The left main bearing of a jaw crusher sits in a housing split at shaft height, and this part is the upper half. From the shaft axis and the bearing's mid-plane: the bearing is 320 mm in diameter, 108 mm wide, and must slide 3 mm each way. The frame's pedestal is 125 mm wide and reaches 267 mm fore and aft, with M24 studs at ±32 by ±235 mm and 16 mm dowels at ±235 mm. An end cover bolts on 94 mm outboard, with M12 bolts on a 356 mm circle, three of them in this half. Inboard turns a 180 mm sealing ring with two 204 mm fins, 3 mm thick, centred 66.5 and 80.5 mm from the mid-plane, and a 230 mm flange that starts 93 mm from it. Crushing loads of up to 300 kN point at least 40 degrees below horizontal. Grease must reach the bearing's mid-plane. A crane lifts the part; 40 are needed a year, for dusty outdoor work.

The crushing load goes into the frame's half, so this part mainly keeps the bearing round and held down. It is cast in steel, with a 43 mm wall over the bearing and 62 mm high lugs for the studs.

The 320 mm seat starts 57 mm inboard of the mid-plane, which leaves the bearing its 3 mm to slide. Beyond it, a 183 mm bore runs 1.5 mm clear of the sealing ring. Two grooves of 207 mm diameter and 9 mm width give each fin 3 mm on both sides.

Seat and grooves are bored with the part dowelled and bolted to its own frame, so both halves form one true circle. The dowels bring it back to that place after service, and it stays with that frame.

A grease passage enters at the mid-plane, 25 degrees to the rear of the top. The cast lifting eye has a 38 mm hole for a shackle; the barrel fills the lowest 6 mm of it, which leaves 32 mm of height.

CAD program (CadQuery, mm):

```python
"""Left bearing cap."""

from math import cos, radians, sin
import cadquery as cq

HALF_WIDTH = 690
WALL_IN = 565
RIB_R = 5
ROOT_R = 12
SPOT = 2
HOUSING_X, HOUSING_R = (538, 722), 203
CAP_HALF, CAP_LUG = 267, 62
STUD_PITCH = 64
STUD_Y = 235
DOWEL = 16
DOWEL_DEPTH = 22
CAP_EYE_X, CAP_EYE_Z, CAP_EYE_R, CAP_EYE_HOLE, CAP_EYE_THICK = 645, 216, 40, 38, 24
CAP_NIPPLE_ANGLE = 115
COVER_BOLTS, COVER_CIRCLE, COVER_TAP = 6, 178, 30
FLOAT = 3  # this bearing can slide so far each way, and the sealing ring's fins have as much room on each side
NIPPLE_D = 10
NIPPLE_SPOT = 26
NIPPLE_SINK = 4
NIPPLE_TAP = 8
GREASE_WAY = 6
BEARING_OD = 320
FRAME_BEARING_X = 574
FRAME_BEARING_W = 108
FRAME_RING_D = 180
SEAL_GAP = 1.5
FIN_XS, FIN, FIN_D = (546, 560), 3, 204  # the frame ring's fins, which run in grooves of the split housing
STUD_D = 24
COVER_BOLT_D = 12
CLEAR = {12: 13.5, 16: 17.5, 20: 22, 24: 26}
SPOT_FACE = {20: 40, 24: 48, 36: 71}


def heading(angle, radius=1):
    """The point in the side view at an angle from +y toward +z."""
    return radius * cos(radians(angle)), radius * sin(radians(angle))


BEARING_MID = FRAME_BEARING_X + FRAME_BEARING_W / 2
COVER_ANGLES = [360 / COVER_BOLTS * (k + 0.5) for k in range(COVER_BOLTS)]

HOUSING_LIP = (FRAME_RING_D + 2 * SEAL_GAP, *HOUSING_X)
HOUSING_BORES = [(BEARING_OD, FRAME_BEARING_X - FLOAT, HOUSING_X[1]), HOUSING_LIP]
HOUSING_GROOVES = [(FIN_D + 2 * SEAL_GAP, x - FLOAT, x + FIN + FLOAT) for x in FIN_XS]
CAP_PORT = cq.Plane(
    origin=(0, *heading(CAP_NIPPLE_ANGLE, HOUSING_R - NIPPLE_SINK)),
    xDir=(1, 0, 0),
    normal=(0, *heading(CAP_NIPPLE_ANGLE)),
)


def barrel(d, inner, outer):
    """A cylinder on the shaft's axis between two distances from the frame's middle, its seam at the bottom."""
    plane = cq.Plane(origin=(inner - BEARING_MID, 0, 0), xDir=(0, 0, -1), normal=(1, 0, 0))
    return cq.Workplane(plane).circle(d / 2).extrude(outer - inner)


def lifting_eye(height, radius, hole, thick):
    """A cast arch in the side view, its hole at a height over the origin."""
    foot = height - radius
    return (
        cq.Workplane("YZ", origin=(-thick / 2, 0, 0))
        .moveTo(radius, height)
        .threePointArc((0, height + radius), (-radius, height))
        .lineTo(-radius, foot)
        .lineTo(radius, foot)
        .close()
        .moveTo(0, height)
        .circle(hole / 2)
        .extrude(thick)
        .faces("<X or >X")
        .edges("not <Z")
        .fillet(0.4 * thick)
    )


def cap_casting():
    """The cap's mirror image before it is bored and drilled; origin on the shaft's axis in the middle of the bearing, +x outboard."""
    # lugs and barrel, with the roots between them rounded
    casting = (
        cq.Workplane("XY")
        .box(HALF_WIDTH - WALL_IN, 2 * CAP_HALF, 2 * CAP_LUG)
        .edges()
        .fillet(RIB_R)
        .translate(((WALL_IN + HALF_WIDTH) / 2 - BEARING_MID, 0, 0))
        .union(barrel(2 * HOUSING_R, *HOUSING_X))
    )
    casting = casting.edges().filter(lambda e: 180 < abs(e.Center().y) < 210).fillet(ROOT_R)

    # upper half only
    casting = casting.intersect(
        cq.Workplane("XY").box(3 * HOUSING_R, 3 * CAP_HALF, 2 * HOUSING_R, centered=(True, True, False))
    )

    # lifting eye, with its feet blended into the barrel
    eye_x = CAP_EYE_X - BEARING_MID
    eye = lifting_eye(CAP_EYE_Z, CAP_EYE_R, CAP_EYE_HOLE, CAP_EYE_THICK).translate((eye_x, 0, 0))
    casting = casting.union(eye)
    casting = casting.edges(
        cq.selectors.BoxSelector(
            (eye_x - CAP_EYE_THICK, -CAP_EYE_R - 1, HOUSING_R - 5),
            (eye_x + CAP_EYE_THICK, CAP_EYE_R + 1, HOUSING_R + 1),
        )
    ).fillet(4)

    return casting.cut(cq.Workplane(CAP_PORT).circle(NIPPLE_SPOT / 2).extrude(ROOT_R))


def bored_cap():
    """The finished cap, still as its mirror image. It is line-bored on the frame, and stays with that frame."""
    cap = cap_casting()
    for room in HOUSING_BORES + HOUSING_GROOVES:
        cap = cap.cut(barrel(*room))

    # stud holes and their spot faces
    studs = cq.Workplane("XY", origin=(0, 0, CAP_LUG - SPOT)).rarray(STUD_PITCH, 2 * STUD_Y, 2, 2)
    cap = cap.cut(studs.circle(CLEAR[STUD_D] / 2).extrude(-CAP_LUG))
    cap = cap.cut(studs.circle(SPOT_FACE[STUD_D] / 2).extrude(ROOT_R))

    # dowel holes in the joint
    cap = cap.cut(
        cq.Workplane("XY").pushPoints([(0, -STUD_Y), (0, STUD_Y)]).circle(DOWEL / 2).extrude(DOWEL_DEPTH)
    )

    # tapped holes for the cover
    cap = cap.cut(
        cq.Workplane("YZ", origin=(HOUSING_X[1] - BEARING_MID, 0, 0))
        .pushPoints([heading(a, COVER_CIRCLE) for a in COVER_ANGLES if a < 180])
        .circle(COVER_BOLT_D / 2)
        .extrude(-COVER_TAP)
    )

    # M10 x 1 thread (DIN 71412) and passage under the nipple's seat
    cap = cap.cut(cq.Workplane(CAP_PORT).circle(NIPPLE_D / 2).extrude(-NIPPLE_TAP))
    return cap.cut(cq.Workplane(CAP_PORT).circle(GREASE_WAY / 2).extrude(-(HOUSING_R - BEARING_OD / 2)))


result = bored_cap().mirror("YZ")
```
